- Lifts the left wing of a toy quadcopter. It turns clockwise seen from above and blows downward.
- Datum: the hub's underside, on the axis.
- Shaft: 2.5 mm, ending 4 mm above the datum, with two flats 2.1 mm apart over its last 3.4 mm and an M1.4 thread in its end. An M1.4 x 4 screw, head 2.8 x 1.1 mm, holds the propeller; a parent changes it.
- Below: a bearing flange, 4.4 mm across, 0.6 mm under the datum; then a tower 4.8 mm across, widening to about 10 mm at 10 mm down.
- It turns in a foam opening of 113 mm, which needs at least 3 mm all round.
- Lift: 38.5 g in hover, 61 g at most, with up to 8 mN m when blocked.
- The craft has two other kinds of propeller. This one's pod bears one raised pip.
- It hits furniture often. 100,000 a year.

Breakage is the normal end of this part, so it must be cheap and bend before it snaps: polypropylene, injection moulded in one piece.

Three blades reach 104.8 mm across their outer corners, which leaves 4.1 mm to the foam. Their pitch falls from about 28 degrees at 13 mm radius to 19 degrees at the tip.

The blades hang lower than their roots, so their own pull bends them there in flight. Each root is therefore 2.4 mm thick, thinning to 0.85 mm at 13 mm radius and 0.8 mm at the tip. I put the root at about 7.5 MPa in hover, near what polypropylene bears for good; a long run must confirm it.

The hub is 7.2 mm across and 6.6 mm high. Its bore has 0.05 mm of play and two matching flats. A 0.8 mm web rests on the shaft's end, and the screw's head sinks into a well above it.

One pip under each blade matches the pod's.

The model, in build123d:

```python
"""Clockwise propeller."""

import math
from build123d import *

WALL = 0.8
DRAFT = 0.6
CLEARANCE = 1.6
SHAFT_D = 2.5
SHAFT_TIP_L = 4
FLAT_L = 3.4
FLAT_DEPTH = 0.2
HUB_D, HUB_H, HUB_NECK_D, HUB_NECK_H, HUB_WELL_D, BLADES, CAMBER = 7.2, 6.6, 5, 1.4, 4.6, 3, 0.05
BLADE = [(2.5, 1.9, 4.9, -1.9, 2.6, 2.4), (13, 2.5, 3.8, -14.2, -5, 0.85), (51.8, 2, 1.4, -8, -2.1, 0.8)]
BLADE_NOSE, HUB_PLAY = 0.3, 0.05  # how far a blade's edges are rounded, and the hub's play on its shaft
MARK_D, MARK_H, MARK_PITCH = 1.4, 0.25, 2.4


def turned(profile):
    """A solid of revolution about z, from (radius, z)."""
    return Solid.revolve(Face(Wire.make_polygon([(r, 0, z) for r, z in profile])), 360, Axis.Z)


def post(d, start, end, x=0, y=0, draft=DRAFT):
    """A round boss or core pin that is d across at its end and drafted from there to its start."""
    return Pos(x, y) * turned([(0, start), (d / 2 + abs(end - start) * math.tan(math.radians(draft)), start), (d / 2, end), (0, end)])


def blade_line(station, hand, hanging, side=0, beyond=0.0):
    """Three points on a station's camber line, or on its upper (side 1) or lower face, drawn on past both edges. hand: 1 turns anticlockwise about z."""
    r, lead_y, lead_z, trail_y, trail_z, thick = station
    chord, spots = lead_y - trail_y, []
    for t in (-beyond / chord, 0.5, 1 + beyond / chord):
        z = lead_z + (trail_z - lead_z) * t + 4 * CAMBER * chord * t * (1 - t) + side * thick / 2
        spots.append(Vector(r, hand * (lead_y - chord * t), HUB_H + HUB_NECK_H - z if hanging else z))
    return spots


hand = -1
pips = 1
hanging = False

sections, undersides = [], []
for station in BLADE:
    top, bottom = (blade_line(station, hand, hanging, side, -BLADE_NOSE) for side in (1, -1))
    nose, _, tail = blade_line(station, hand, hanging)
    sections.append(Wire([Edge.make_three_point_arc(*arc) for arc in (top, (top[2], tail, bottom[2]), bottom[::-1], (bottom[0], nose, top[0]))]))
    undersides.append(bottom[1])
blade, bore, web = Solid.make_loft(sections, ruled=True), (SHAFT_D + HUB_PLAY) / 2, SHAFT_TIP_L + WALL
(inner, outer), (lead_edge, _, trail_edge) = undersides[1:], blade_line(BLADE[1], hand, hanging)
outward = (outer - inner).normalized()
normal = outward.cross(trail_edge - lead_edge) * (-hand if hanging else hand)
pip = turned([(0, -0.25), (MARK_D / 2 + 0.25, -0.25), (MARK_D / 2 - MARK_H, MARK_H), (0, MARK_H)])
blade += [Plane(inner + outward * MARK_PITCH * (k + 1), z_dir=normal) * pip for k in range(pips)]
neck = (HUB_D - 0.1 if hanging else HUB_NECK_D) / 2  # 5 across here; the wide neck is for another of the craft's propellers, which hangs under its pod
with BuildPart() as prop:
    add(turned([(0, 0), (neck, 0), (neck + 0.05, HUB_NECK_H), (HUB_D / 2 + 0.06, HUB_NECK_H), (HUB_D / 2, HUB_H - 0.3), (HUB_D / 2 - 0.3, HUB_H), (0, HUB_H)]))
    with PolarLocations(0, BLADES):
        add(blade)
    add(turned([(0, 0), (bore + 0.2, 0), (bore, 0.3), (bore, SHAFT_TIP_L), (0, SHAFT_TIP_L)]), mode=Mode.SUBTRACT)
    with Locations((0, 0, SHAFT_TIP_L)), PolarLocations(bore - FLAT_DEPTH, 2):
        Box(2 * FLAT_DEPTH, SHAFT_D, FLAT_L - 0.3, align=(Align.MIN, Align.CENTER, Align.MAX))
    add([post(HUB_WELL_D, HUB_H, web), post(CLEARANCE, web, SHAFT_TIP_L, draft=0)], mode=Mode.SUBTRACT)

result = prop.part
```
